Owners of a robot vacuum cut and comb hair off its brush roller with a small hand tool that is stored under the robot's lid.

Requirements, in mm from the centre of the storage recess's floor:
- The recess is 24 (x) by 70 (y) and 3.4 deep; the lid closes over it.
- A peg, 2.7 across and 3 high, stands at x 6, y -28 and must locate the tool.
- It carries a bought bristle strip, 18 wide, 2.4 thick, with 14 of free bristle.
- It carries a bought blade insert, 10 x 7 x 0.4, sharpened along one long edge.
- Fingers must not reach the blade's edge.
- It also combs out loose hair.
- 100,000 a year, at the lowest cost.

One flat ABS moulding, with a small cover glued in over its blade, does all three jobs: 52 x 22 x 3 mm. With the bristles glued to one end it is 66 long, so it drops into the recess with room to spare. A 3 mm hole takes the peg.

At the other end a slot opens from the side, about 6.5 wide at its mouth. It narrows to 2 within 3 mm and stays 2 wide from there on. The blade lies across it, bevel up, in a pocket 1.5 deep, with its edge 6 mm inside the mouth. So hair reaches the blade and a fingertip pushed in from the side does not.

From above, an open pocket 0.6 deep over a slot 4.5 wide would fail the need to keep fingers off the edge: skin pressed over such a gap sinks in that far. Here the edge lies 1.5 below either face in a gap of 2, and skin that bulged into that gap half round would sink in only 1. The tool stays 3 thick: 1.5 of floor, 0.4 of blade, 1 of cover and 0.1 for glue.

The cover is a piece of its own, asked of the robot's designer: ABS, 10.1 x 7.1 x 1, with a slot 2 wide and 5 deep in the middle of one long edge. That slot lies over the tool's, so that hair can press on the blade's edge, and the cover fits either way up. In the robot's assembly the blade must still come down by 0.9, so that its underside lies 1.5 above the recess's floor, with the cover on top of the blade. The tool must not be made before the cover is there, since without it the pocket lies open over the edge. A second small moulding and a glued joint are what it costs to keep fingers off.

Eight slots, 1.6 wide at 4 pitch, make a comb along the same side. A hollow 1.2 deep underneath leaves 1.8 mm of wall, which cools faster and sinks less than a solid 3 mm. Everything draws straight out of a two-part mould, without slides.

The part in CadQuery (millimetres):

```python
"""Cleaning tool. A comb at one side, a hook that holds the blade at one end, bristles at the other.

Drawn in its place in the robot: the centre of the recess's floor is at (TOOL_X, 0, TOOL_Z), and z points up.
"""

import cadquery as cq

SHALLOW = 3
TOOL_X = -138
TOOL_Z = 74.2
TOOL_PEG, TOOL_BLADE = (TOOL_X + 6, -28), (TOOL_X - 5, TOOL_X + 2, -30, -20)


def block(x0, x1, y0, y1, start, end):
    return (
        cq.Workplane("XY", origin=((x0 + x1) / 2, (y0 + y1) / 2, start))
        .rect(x1 - x0, y1 - y0)
        .extrude(end - start)
    )


x0, x1, y0, y1 = TOOL_X - 11, TOOL_X + 11, -33, 19
bottom = cq.Workplane("XY", origin=(0, 0, TOOL_Z))

tool = block(x0, x1, y0, y1, TOOL_Z, TOOL_Z + SHALLOW).edges("|Z").fillet(3)
tool = tool.cut(block(x0 + 5, x1 - 2, -18, y1 - 3, TOOL_Z, TOOL_Z + 1.2).edges("|Z").fillet(2))

hook = (
    bottom.polyline([(x0 - 1, -32), (x0 + 3, -26), (x0 + 11, -26), (x0 + 11, -24), (x0 - 1, -24)])
    .close()
    .extrude(SHALLOW)
)
tool = tool.cut(hook)  # too narrow for a fingertip

comb = bottom.pushPoints([(x0 + 1, y + 0.8) for y in range(-16, 15, 4)]).rect(4, 1.6).extrude(SHALLOW)
tool = tool.cut(comb)

bx0, bx1, by0, by1 = TOOL_BLADE
blade = block(bx0 - 0.15, bx1 + 0.15, by0 - 0.15, by1 + 0.15, TOOL_Z + SHALLOW - 1.5, TOOL_Z + SHALLOW)
tool = tool.cut(blade)  # for the blade, and a cover 1 thick glued in over it

tool = tool.cut(bottom.pushPoints([TOOL_PEG]).circle(3 / 2).extrude(SHALLOW))

result = tool
```
